- Encloses a quadcopter's electronics between floor (z = 0) and deck (z = 28). Positions from the middle, y to the rear.
- Floor and deck: 261 × 69, 79 wide for |y| 65.5 to 103.5.
- Hexagon posts, 6 across flats, carry the deck and must not turn: (±35, ±68.5), (±35, ±100.5), (±30, 0), (±26, ±118.5). At the last four, 2 mm strips with 12 mm eyes leave diagonally, at floor and deck.
- M2 floor screws: (±24.5, -19), (±13.5, 114.5 and 120).
- Power board: M2.5, 49 × 58 about y = -74, at z = 6.
- Battery 75 × 35 × 35 at y = 65, with 20 mm strap; XT60 socket at y = 121, z = 24.
- Nose: 16 mm lens at z = 10; lights at x ±19, z 5 and 13.5.
- Tail, z = 11: antenna 6.35 at x = 18, M7 button at x = -15.5.
- Belly camera: M2, 21 × 12.5 about (1, -42.75), at z = -3.
- Belly opening in the floor: 40 × 31 about (0, -37.5). In it also a flow sensor, 6.4 × 20 about (-15.7, -37.5), top at z = 0, with a socket 2 high on top at y = -31.
- Capacitor 8 × 14, lying along the side at +x from y = 5 to 19, axis at z = 16.
- Side at +x: USB at y = -8.5, z = 19. Both sides: motor leads at |y| = 91.
- 200 a year.

So many mounts in one thin wall, at 200 a year, suit nylon powder printing: it needs no mould and no draft. The part is sintered in PA12, floor down.

The wall is 2 mm thick and 27.7 high, 0.3 short of the deck, so the posts carry the clamping and the wall does not. Jaws 3.5 high near the floor grip each post by two flats with 0.2 play a side, and grooves in the wall guide the ten posts along the sides.

The battery lies on a tray 3.5 above the floor, which lets the strap pass beneath. Guides 42 apart and bulkheads 80 apart hold it. A shelf on two ribs carries the socket, so that plugging in pushes on the tail's structure.

A 2 mm web spans the belly opening, and bosses reach down from it to the camera. Corner notches let the strips slide out. Screw bosses have bores with lead-ins for melted-in inserts.

The USB opening is 10.1 wide, for a plug at most 9.5 wide with 0.3 play a side. The post behind it sets this limit: the widest micro USB plugs, at 10.6, would reach y = -3.2, and the corner of the post at (30, 0) stands at y = -3.46, so they would collide by 0.26. A plug 9.5 wide clears the post by 0.29, and the USB lead must have one no wider. The opening's edge, at y = -3.45, is level with the post's corner, so it keeps out plugs that would strike the post.

The model, in build123d:

```python
"""Housing. The fuselage's wall, between bottom plate and deck; z = 0 is the floor."""

import math
from build123d import *

ARM_T = 4
PLATE_T = 3
BUMPER_T = 2
FOOT_H = 29
ROOM_H = 28
Z_ARM = FOOT_H
Z_PLATE = Z_ARM + ARM_T
Z_FLOOR = Z_PLATE + PLATE_T
Z_DECK = Z_FLOOR + ROOM_H
Z_UPPER_BUMPER = Z_DECK - BUMPER_T
INSIDE_R = 1.6  # corners of the outline, as on floor and deck
BODY_HALF_L, BODY_HALF_W, CORNER = 130.5, 34.5, 4.5
SHOULDER, SHOULDER_FROM, SHOULDER_TO = 5, 65.5, 103.5  # it widens over each arm
WALL, PLAY, LEAD_IN = 2, 0.3, 0.4  # PLAY outlasts the scatter of sintered nylon
END_SCREW_X, END_SCREW_Y = 26, 118.5
ARM_Y = 84.5
ARM_SCREW_X = 35
ARM_SCREW_DY = 16
MID_SCREW_X = 30
SMALL_PITCH = 5.5
TAIL_SCREW_X, TAIL_SCREW_Y = 13.5, 120
WEB_SCREW_X, WEB_SCREW_Y = 24.5, 19
BELLY_L = 31
BELLY_Y = -37.5
SMALL_EYE_D = 12
PILLAR_AF = 6
JAW_PLAY, JAW_SLACK, JAW_H = 0.2, 0.4, 3.5  # printed jaws hold a standoff by two flats, and leave it slack along them
LENS_Z = 46
LENS_HOLE = 18
LIGHT_X, LIGHT_ZS, LIGHT_W = 19, (41, 49.5), 4.8
ANTENNA_X = 18
ANTENNA_Z = 47
SMA_HOLE = 6.6
BOARD_T = 1.6
BOARD_Y = -74
BOARD_HOLES_X = 49
BOARD_HOLES_Y = 58
Z_POWER = Z_FLOOR + 6
NUT_H, GROMMET_H, SPACER_H = 2.4, 7.5, 3  # heights in the stack that carries the USB socket
Z_ESC = Z_FLOOR + NUT_H + (GROMMET_H - BOARD_T) / 2
Z_FC = Z_ESC + GROMMET_H + SPACER_H
BATTERY_W = 35
BATTERY_H = 35
BATTERY_R = 2
BATTERY_Y = 65
BAY_L = 80
BAY_FROM, BAY_TO = BATTERY_Y - BAY_L / 2, BATTERY_Y + BAY_L / 2
GUIDE_X, GUIDE_T, GUIDE_H, BULKHEAD_H, REAR_STOP_W = 21, 1.6, 10, 20, 19
TRAY_GAP = 3.5
TRAY_T = 2
MAT_T = 1
WEBBING_W = 20
LOOP_H = TRAY_T + MAT_T + BATTERY_H
XT_T = 8
XT_W = 16
XT_HOLES = 24
PLUG_Y, Z_SHELF, SHELF_H = 121, Z_DECK - 4, 6
DOWN_X, DOWN_Y, DOWN_HOLES_X, DOWN_HOLES_Y, DOWN_BOSS = 1, BELLY_Y + 1, 21, 12.5, 3  # Raspberry Pi camera holes, M2
FLOW_X = -15.7
BUTTON_X, BUTTON_Z, BUTTON_HOLE = -15.5, 47, 7.4  # M7 neck
CAPACITOR_Y = 6.5
CAPACITOR_Z = 52
USB_Y, USB_PLUG_W = -8.5, 9.5  # the widest plug that clears the standoff beside it
Z_SOCKET = Z_FC + BOARD_T + 1.5
LEAD_NOTCH_Y = 91
UP, DOWN = (Align.CENTER, Align.CENTER, Align.MIN), (Align.CENTER, Align.CENTER, Align.MAX)
SIDES = (-1, 1)
INNER_W = BODY_HALF_W - WALL


def pair(x, y):
    return [(-x, y), (x, y)]


def four(x, y, about=0):
    return pair(x, about - y) + pair(x, about + y)


def at(points, z):
    return [(x, y, z) for x, y in points]


def above(points, z):
    return [Pos(x, y, z) for x, y in points]


def below(points, z):
    return [Pos(x, y, z) * FLIP for x, y in points]


END_SCREWS = four(END_SCREW_X, END_SCREW_Y)
ARM_SCREWS = four(ARM_SCREW_X, ARM_SCREW_DY, -ARM_Y) + four(ARM_SCREW_X, ARM_SCREW_DY, ARM_Y)
MID_SCREWS = pair(MID_SCREW_X, 0)
LIGHTS = [p for z in LIGHT_ZS for p in pair(LIGHT_X, z)]
HOUSING_SCREWS = pair(WEB_SCREW_X, -WEB_SCREW_Y) + pair(TAIL_SCREW_X, TAIL_SCREW_Y) + pair(TAIL_SCREW_X, TAIL_SCREW_Y - SMALL_PITCH)
BOARD_SCREWS = four(BOARD_HOLES_X / 2, BOARD_HOLES_Y / 2, BOARD_Y)
DOWN_SCREWS = [(DOWN_X + x, y) for x, y in four(DOWN_HOLES_X / 2, DOWN_HOLES_Y / 2, DOWN_Y - DOWN_HOLES_Y / 2)]
SOCKET_SCREWS = pair(XT_HOLES / 2, PLUG_Y)
FLIP = Rot(180, 0, 0)
FORWARD = Rot(90, 0, 0)
QUARTER = Rot(0, 0, 90)


def mirrored(half):
    """A closed outline from its right half, which runs toward +y."""
    return half + [(-x, y) for x, y in reversed(half)]


def body_outline(inset=0.0, end=None):
    """The fuselage in plan, drawn in by inset, and cut square at y = end."""
    lean = inset * math.tan(math.radians(22.5))
    w, wide, l = BODY_HALF_W - inset, BODY_HALF_W + SHOULDER - inset, BODY_HALF_L - inset
    rear = [(w, SHOULDER_FROM - SHOULDER + lean), (wide, SHOULDER_FROM + lean), (wide, SHOULDER_TO - lean), (w, SHOULDER_TO + SHOULDER - lean),
            (w, BODY_HALF_L - CORNER - lean), (BODY_HALF_W - CORNER - lean, l)]
    front = [(x, -y) for x, y in reversed(rear)]
    return mirrored(front + (rear if end is None else [(w, end - inset)]))


def block(x0, x1, y0, y1, z0, z1, mode=Mode.ADD):
    """A box between two corners, on the part that is being built."""
    with Locations(((x0 + x1) / 2, (y0 + y1) / 2, (z0 + z1) / 2)):
        Box(abs(x1 - x0), abs(y1 - y0), abs(z1 - z0), mode=mode)


def bosses(points, z0, z1, d, mode=Mode.ADD):
    """Upright cylinders, on the part that is being built."""
    with Locations(*at(points, z0)):
        Cylinder(d / 2, z1 - z0, align=UP, mode=mode)


def holes(points, z0, z1, d):
    bosses(points, z0, z1, d, Mode.SUBTRACT)


def lead_ins(places, d):
    """Chamfers the mouths of holes that open toward each place's +z."""
    with Locations(*places):
        Cone(d / 2, d / 2 + LEAD_IN, LEAD_IN, align=DOWN, mode=Mode.SUBTRACT)


def jaw_room(depth, slack=JAW_SLACK, lead_in=2 * LEAD_IN):
    """The room of a standoff whose flats face along y, from a mouth on z = 0 downward."""
    def outline(grow):
        half = PILLAR_AF / 2 + JAW_PLAY + grow
        side = half * math.tan(math.radians(30))
        return mirrored([(side + slack, -half), (2 * side + slack, 0), (side + slack, half)])

    with BuildPart() as room:
        for z, grow in [(0, lead_in)] * bool(lead_in) + [(-lead_in, 0), (-depth, 0)]:
            with BuildSketch(Plane.XY.offset(z)):
                Polygon(*outline(grow), align=None)
        loft(ruled=True)
    return room.part


high, low, cut = ROOM_H - PLAY, 3.5, Mode.SUBTRACT
belly_front, belly_rear = BELLY_Y - BELLY_L / 2 - 3, BELLY_Y + 8.5
tray, shelf, fork = TRAY_GAP + TRAY_T, Z_SHELF - Z_FLOOR, BUMPER_T + PLAY
with BuildPart() as housing:
    # Jaws that locate the standoffs and keep them from turning; those at the ends lie over the bumpers' eyes
    with BuildSketch():
        with Locations(*ARM_SCREWS, *MID_SCREWS):
            Rectangle(PILLAR_AF + 4, PILLAR_AF + 5.5)
        Polygon(*body_outline(WALL / 2), align=None, mode=Mode.INTERSECT)
    extrude(amount=JAW_H)
    with Locations(*[place * QUARTER for place in above(ARM_SCREWS + MID_SCREWS, JAW_H)]):
        add(jaw_room(JAW_H), mode=cut)
    with BuildSketch(Plane.XY.offset(fork)):
        with Locations(*four(END_SCREW_X + 3.5, END_SCREW_Y + 2.5)):
            Rectangle(2 * PILLAR_AF, 2 * PILLAR_AF + 4)
        Polygon(*body_outline(WALL / 2), align=None, mode=Mode.INTERSECT)
    extrude(amount=JAW_H)
    with Locations(*at(END_SCREWS, fork + JAW_H)):
        add(jaw_room(JAW_H), mode=cut)
    # Wall
    with BuildSketch() as plan:
        Polygon(*body_outline(), align=None)
        fillet(plan.vertices(), INSIDE_R)
        Polygon(*body_outline(WALL), align=None, mode=cut)
    extrude(amount=high)
    # Web over the belly opening, with the down camera's bosses
    block(-INNER_W, INNER_W, belly_front, belly_rear, 0, WALL)
    bosses(DOWN_SCREWS, -DOWN_BOSS, WALL, 5.6)
    holes(DOWN_SCREWS, -DOWN_BOSS, WALL, 3)
    lead_ins(below(DOWN_SCREWS, -DOWN_BOSS), 3)
    block(FLOW_X - 2.5, FLOW_X + 2.5, belly_rear - 5, belly_rear, 0, WALL, cut)
    # Bosses for the power board and the floor screws
    for x, y in BOARD_SCREWS + HOUSING_SCREWS[:2]:
        block(x, math.copysign(INNER_W - (y < -ARM_Y) * 0.5, x), y - 2.5, y + 2.5, 0, low)
    bosses(BOARD_SCREWS, 0, Z_POWER - Z_FLOOR, 7)
    holes(BOARD_SCREWS, 0, Z_POWER - Z_FLOOR, 3.5)
    lead_ins(above(BOARD_SCREWS, Z_POWER - Z_FLOOR), 3.5)
    bosses(HOUSING_SCREWS[:2], 0, low, 6.4)
    block(-TAIL_SCREW_X - 3.5, TAIL_SCREW_X + 3.5, BAY_TO, BODY_HALF_L - WALL, 0, low)
    holes(HOUSING_SCREWS, 0, low, 3)
    lead_ins(below(HOUSING_SCREWS, 0), 3)
    # Battery bay: a tray between two side guides and two bulkheads
    front, rear = (BAY_FROM - WALL, BAY_FROM), (BAY_TO, BAY_TO + WALL)
    block(-GUIDE_X, GUIDE_X, BAY_FROM, BAY_TO, TRAY_GAP, tray)
    with BuildSketch(Plane.XZ.offset(-BATTERY_Y)):  # slots for the strap, which passes under the rounded bridge between them
        with Locations((0, TRAY_GAP)):
            Rectangle(2 * GUIDE_X, TRAY_T, align=(Align.CENTER, Align.MIN))
            RectangleRounded(BATTERY_W, LOOP_H, BATTERY_R, align=(Align.CENTER, Align.MIN), mode=cut)
    extrude(amount=WEBBING_W / 2 + 1, both=True, mode=cut)
    with BuildSketch(Plane.XY.offset(TRAY_GAP)):
        with Locations((0, BATTERY_Y)), GridLocations(BATTERY_W / 3, BAY_L / 2 + WEBBING_W / 2, 3, 2):
            SlotOverall(WEBBING_W, BATTERY_W / 5, rotation=90)
    extrude(amount=TRAY_T, mode=cut)
    block(-INNER_W, INNER_W, *front, 0, BULKHEAD_H)
    block(-INNER_W - 1.5, INNER_W + 1.5, *rear, 0, tray)
    block(-REAR_STOP_W / 2, REAR_STOP_W / 2, *rear, 0, BULKHEAD_H)  # the supply, button and antenna leads pass beside it
    block(-1, 1, BAY_TO, BAY_TO + 8, 0, GUIDE_H + 2)
    for side in SIDES:
        block(side * GUIDE_X, side * (GUIDE_X + GUIDE_T), BAY_FROM, BAY_TO, 0, GUIDE_H)
        block(side * (GUIDE_X + GUIDE_T), side * 30, *front, 0, 6, cut)  # motor leads
        block(side * GUIDE_X, side * (GUIDE_X + GUIDE_T), BAY_TO - 12, BAY_TO, tray + 1, GUIDE_H, cut)
    block(GUIDE_X, GUIDE_X + GUIDE_T, BAY_FROM, BAY_FROM + 12, 0, BULKHEAD_H)
    block(-INNER_W, -14, *front, GUIDE_H, BULKHEAD_H, cut)  # supply and button leads
    block(26, 31, *front, 16, BULKHEAD_H, cut)  # video lead
    block(-3, 6, *front, 0, TRAY_GAP, cut)  # range finder's lead
    # Shelf of the battery socket, on two ribs at the tail, and a ledge for the capacitor
    block(-XT_HOLES / 2 - 4, XT_HOLES / 2 + 4, PLUG_Y - XT_T / 2 - WALL, BODY_HALF_L - WALL, shelf - SHELF_H, shelf)
    for side in SIDES:
        block(side * (XT_W / 2 + PLAY), side * (XT_W / 2 + WALL), PLUG_Y + 3, BODY_HALF_L - WALL, 0, shelf)
    with BuildSketch(Plane.XY.offset(shelf)):
        with Locations((0, PLUG_Y)):
            Rectangle(XT_W + 2 * PLAY + 2 * LEAD_IN, XT_T + 2 * PLAY + 2 * LEAD_IN)
    extrude(amount=-LEAD_IN, taper=45, mode=cut)
    with Locations((0, PLUG_Y, shelf)):
        Box(XT_W + 2 * PLAY, XT_T + 2 * PLAY, SHELF_H, align=DOWN, mode=cut)
    holes(SOCKET_SCREWS, shelf - SHELF_H, shelf, 3.5)
    lead_ins(above(SOCKET_SCREWS, shelf), 3.5)
    ledge = CAPACITOR_Z - Z_FLOOR - 4
    block(INNER_W - 5, INNER_W, CAPACITOR_Y, CAPACITOR_Y + 11, ledge - 1.5, ledge)
    # Grooves in the wall, down which the long standoffs slide
    with Locations(*[place * QUARTER for place in above(ARM_SCREWS + MID_SCREWS, high)]):
        add(jaw_room(high, lead_in=0), mode=cut)
    # Notches through which the bumpers' eyes slide out, and notches for the motor leads
    for x, y in END_SCREWS:
        for z in (0, Z_UPPER_BUMPER - Z_FLOOR - PLAY):
            with Locations(Pos(x, y, z) * Rot(0, 0, math.degrees(math.atan2(math.copysign(1, y), math.copysign(1, x))))):
                Box(20, SMALL_EYE_D + 1, fork, align=(Align.MIN, Align.CENTER, Align.MIN), mode=cut)
    with Locations(*at(four(BODY_HALF_W + SHOULDER, LEAD_NOTCH_Y), 0)):
        Box(3 * WALL, 9, 3.2, align=UP, mode=cut)
    # Nose: lens and lights
    with BuildSketch(Plane.XZ.offset(BODY_HALF_L - WALL)):
        with Locations((0, LENS_Z - Z_FLOOR)):
            Circle(LENS_HOLE / 2)
        with Locations((0, -Z_FLOOR)), Locations(*LIGHTS):
            Rectangle(LIGHT_W + 2 * PLAY, LIGHT_W + 2 * PLAY)
    extrude(amount=WALL, mode=cut)
    with BuildSketch(Plane.XZ.offset(BODY_HALF_L - WALL)):  # frames on which the windows seat
        with Locations((0, -Z_FLOOR)), Locations(*LIGHTS):
            Rectangle(LIGHT_W + 2.6, LIGHT_W + 2.6)
            Rectangle(LIGHT_W - 1.6, LIGHT_W - 1.6, mode=cut)
    extrude(amount=-0.8)
    # Tail: antenna socket and safety button
    with BuildSketch(Plane.XZ.offset(-BODY_HALF_L)):
        with Locations((ANTENNA_X, ANTENNA_Z - Z_FLOOR)):
            Circle(SMA_HOLE / 2)
        with Locations((BUTTON_X, BUTTON_Z - Z_FLOOR)):
            Circle(BUTTON_HOLE / 2)
    extrude(amount=WALL, mode=cut)
    for x, z, d in ((ANTENNA_X, ANTENNA_Z, SMA_HOLE), (BUTTON_X, BUTTON_Z, BUTTON_HOLE)):
        lead_ins([Pos(x, BODY_HALF_L - WALL, z - Z_FLOOR) * FORWARD], d)
    with BuildSketch(Plane.XZ.offset(WALL - BODY_HALF_L)):  # keeps the socket's hexagon from turning
        with Locations((ANTENNA_X, ANTENNA_Z - Z_FLOOR)):
            Circle(7)
            RegularPolygon(4 + PLAY, 6, major_radius=False, mode=cut)
    extrude(amount=WALL)
    # Left side: way for the USB plug
    with BuildSketch(Plane.YZ.offset(INNER_W)):
        with Locations((USB_Y, Z_SOCKET - Z_FLOOR)):
            RectangleRounded(USB_PLUG_W + 2 * PLAY, 9.5, 1.5)  # keeps out wider plugs; micro USB plugs are 8.5 high at most
    extrude(amount=WALL, mode=cut)

result = housing.part
```
